- Upright vacuum tube that leads gas from a diffusion pump's side pipe up to the backing-line flange.
- Datum: the side pipe's level axis. That pipe is 36 outside and 31 bore where it meets the riser, and is shaped to fit against it.
- Flange: 50 bore, 12 thick, seal face 151 above the datum. It can be counterbored 6 deep from below.
- Bottom: a welded plug that reaches 8 up inside the tube, its top 16 below the datum.
- Inside: removable baffle plates, 48 across, between 32 and 122 above the datum.
- Outside: 10 mm water tube wound round and brazed on.
- 1 bar outside, oil vapour inside.
- 400 a year.

Stock 57 x 3.5 tube in S235 steel does this job with a saw cut and one drilled hole. Its 50 bore runs straight into the flange's and leaves the 48 mm baffle plates 1 mm of room at the rim, so they lift out.

The length is 169. The top enters the flange's counterbore by 6, and the lower end lies 24 below the side pipe's axis. The side pipe reaches 18 below that axis, so 6 mm of plain tube separates its weld from the plug's.

The port is a plain 30 mm hole, 24 above the lower end. The side pipe is shaped to sit on the outside with its 31 bore round the hole, so the riser needs no profiled cut. The plug's top ends 1 mm below the port's lower edge, and oil that collects above it can spill back.

Stress from air pressure is about 0.1 × 28.5 / 3.5 = 0.8 MPa.

The model, in CadQuery:

```python
"""Riser. Its lower end lies on z = 0, 24 below the side pipe's axis.

Names that end in _Z are heights over the pump's underside.
"""

import cadquery as cq

FORE_Z = 295
SOCKET_H = 6
RISER_D = 57
RISER_BORE = 50
RISER_Z = 120
FORE = dict(t=12)
RISER_L = FORE_Z - FORE["t"] + SOCKET_H - RISER_Z
PIPE_Z = 144
RISER_PORT = 30


def radial_holes(body, d, radius, z):
    """Drills through a round wall of the piece that is being built."""
    drill = cq.Workplane("YZ", origin=(radius / 2, 0, z)).circle(d / 2).extrude(radius)
    return body.cut(drill)


tube = cq.Workplane("XY").circle(RISER_D / 2).circle(RISER_BORE / 2).extrude(RISER_L)
tube = radial_holes(tube, RISER_PORT, RISER_D / 2, PIPE_Z - RISER_Z)

result = tube
```
